The spindle turns a wafer chuck and brings it vacuum. Heights are from the top plate's underside, up positive.

- The chuck sits on its top face at 15.5, with a recess of 36 and three M3 screws on a 25.4 circle. The vacuum joint has an O-ring 8 x 1.5.
- Bearings: 15 x 32 x 9 from -3 to 6, and 10 x 26 x 8 from -39 to -31. A 4 mm spacer and a nut M10 x 0.75, 8 high, clamp the lower one from below.
- Around the upper bearing the housing's rim, 32 inside and 35 outside, rises to 12. Dust must stay in.
- Two FKM lip seals for a 14 shaft touch at -7 and -25; vacuum enters at -16. The spindle goes in from above.
- A coupling of 8 bore grips it below -53.
- 0.5 N m at most, 60 rpm, 400 a year.

Strength is no issue: 0.5 N m in the 8 mm end gives 16 x 500 / (π x 8³) = 5 MPa. Wear under the lips is, so I choose 420 stainless, which can be hardened. It is turned, and the seal track is induction hardened to 50 HRC and plunge ground.

The track begins with a cone from 12 to 14 over 3 mm, which spreads the lips as the spindle goes in. The two 2.5 cross holes are countersunk, because the upper lip slides over them. They meet a 4 mm bore that runs up to the chuck.

The O-ring's groove is 1.15 deep, which squeezes it 23%. Its inner wall is 8 across, as vacuum draws the ring inward.

Above the upper bearing a flinger of 31 fits inside the housing's rim with 0.5 of gap, and the hub of 35.9 covers the rim from above. Together they make a labyrinth for dust. Flinger and hub also give the M3 threads their depth.

CAD program (build123d, mm):

```python
"""Spindle. The seal track is induction hardened to 50 HRC, then plunge ground."""

from build123d import *

DOWN = (Align.CENTER, Align.CENTER, Align.MAX)
PITCH = {2.5: 0.45, 3: 0.5, 4: 0.7, 5: 0.8}
TAP_DEPTH = {2.5: 6.5, 3: 8, 4: 10, 5: 6}
FINE_PITCH = 0.75
LEAD_IN = 0.5
CHUCK_SCREWS = 3
CHUCK_PCD = 25.4
HUB_D, HUB_T, HUB_Z, HUB_PLAY, HUB_TAP = 36, 3, 15.5, 0.1, 6
LABYRINTH_GAP = 0.5  # all round the housing's rim, which stands between the spindle's flinger and the chuck's skirt
VACUUM_BORE = 4
ORING_BORE = 8
ORING_GROOVE_W = 2.1
ORING_GROOVE_DEPTH = 1.15
UPPER_BEARING, UPPER_Z = (15, 32, 9), -3  # 6002: bore, outside, width
LOWER_BEARING, LOWER_Z = (10, 26, 8), -39  # 6000
SEAT_TIGHT = 0.005  # k5
SEAL_BORE = 14
SEAL_LEAD_IN = 1
TRACK_CONE_D, TRACK_CONE_L = 12, 3  # DIN 3760: the cone that spreads the lips; its small end is the shoulder of the 6000
PORT_Z = -16
THREAD_TOP_Z, THREAD_END_Z, SPINDLE_END_Z, SHAFT_D = -42.5, -52, -64, 8
SHOULDER_D, WHEEL_RELIEF = 19, (1, 0.4)  # the relief's width, and what it takes off the diameter
TUBE_BORE = 2.5


def facing(point, way):
    """A place whose z axis points the given way."""
    return Plane(origin=point, z_dir=way).location


def bore(d, depth):
    Cylinder(d / 2, depth, align=DOWN, mode=Mode.SUBTRACT)


def seat(d, depth):
    """A bore with a lead-in."""
    bore(d, depth)
    Cone(d / 2, d / 2 + LEAD_IN, LEAD_IN, align=DOWN, mode=Mode.SUBTRACT)


def tap(d, depth=None):
    """A blind thread, drilled three pitches deeper."""
    depth = depth or TAP_DEPTH[d]
    bore(d, depth)
    bore(d - PITCH[d], depth + 3 * PITCH[d])


def half_section(*points):
    """A turned outline from (diameter, z) pairs."""
    with BuildSketch(Plane.XZ) as section:
        Polygon(*[(d / 2, z) for d, z in points], align=None)
    return section.sketch


def onto_wall(d, z, across, along):
    """The points of a lead-in chamfer, from a face at z onto a wall of diameter d. across and along are the signs of the way that the outline runs."""
    return (d - 2 * across * LEAD_IN, z), (d, z + along * LEAD_IN)


def onto_face(d, z, across, along):
    """The same, from the wall onto the face."""
    return (d, z - along * LEAD_IN), (d + 2 * across * LEAD_IN, z)


def relief(d, shoulder, pitch=None):
    """The points of a groove under a shoulder, in which the grinding wheel, or the tool for a thread of this pitch, runs out."""
    wide, drop = (2 * pitch, 1.6 * pitch) if pitch else WHEEL_RELIEF
    return (d, shoulder - wide), (d - drop, shoulder - wide), (d - drop, shoulder)


upper, lower, thread, hub = UPPER_BEARING[0] + SEAT_TIGHT, LOWER_BEARING[0] + SEAT_TIGHT, LOWER_BEARING[0], HUB_D - HUB_PLAY
upper_top, lower_top = UPPER_Z + UPPER_BEARING[2], LOWER_Z + LOWER_BEARING[2]
lower_end, track_top = THREAD_TOP_Z + 2 * FINE_PITCH, UPPER_Z - SEAL_LEAD_IN
flinger, flinger_z = UPPER_BEARING[1] - 2 * LABYRINTH_GAP, upper_top + LABYRINTH_GAP
with BuildPart() as spindle:
    revolve(half_section((0, SPINDLE_END_Z), *onto_wall(SHAFT_D, SPINDLE_END_Z, 1, 1), (SHAFT_D, THREAD_END_Z),
                         *onto_wall(thread, THREAD_END_Z, 1, 1), *relief(thread, lower_end, FINE_PITCH),  # M10 x 0.75
                         (lower - LEAD_IN, lower_end), (lower, lower_end + LEAD_IN), *relief(lower, lower_top),  # seat of the 6000
                         (TRACK_CONE_D, lower_top), (SEAL_BORE, lower_top + TRACK_CONE_L), *relief(SEAL_BORE, track_top),  # seal track
                         *onto_wall(upper, track_top, 1, 1), *relief(upper, upper_top),  # seat of the 6002
                         (SHOULDER_D, upper_top), (SHOULDER_D, flinger_z),
                         *onto_wall(flinger, flinger_z, 1, 1), *onto_face(flinger, HUB_Z - HUB_T, 1, 1),  # the flinger covers the bearing
                         *onto_wall(hub, HUB_Z - HUB_T, 1, 1), *onto_face(hub, HUB_Z, -1, 1), (0, HUB_Z)), Axis.Z)
    with BuildSketch(Plane.XY.offset(HUB_Z)):  # vacuum draws the O-ring against the groove's inner wall
        Circle(ORING_BORE / 2 + ORING_GROOVE_W)
        Circle(ORING_BORE / 2, mode=Mode.SUBTRACT)
    extrude(amount=-ORING_GROOVE_DEPTH, mode=Mode.SUBTRACT)
    with Locations((0, 0, HUB_Z)):
        bore(VACUUM_BORE, HUB_Z - PORT_Z + TUBE_BORE)
        with PolarLocations(CHUCK_PCD / 2, CHUCK_SCREWS):
            tap(3, HUB_TAP)
    with Locations(*[facing((0, s * SEAL_BORE / 2, PORT_Z), (0, s, 0)) for s in (-1, 1)]):
        seat(TUBE_BORE, SEAL_BORE / 2)  # countersunk: the upper seal's lip slides over it as the spindle goes in

result = spindle.part
```
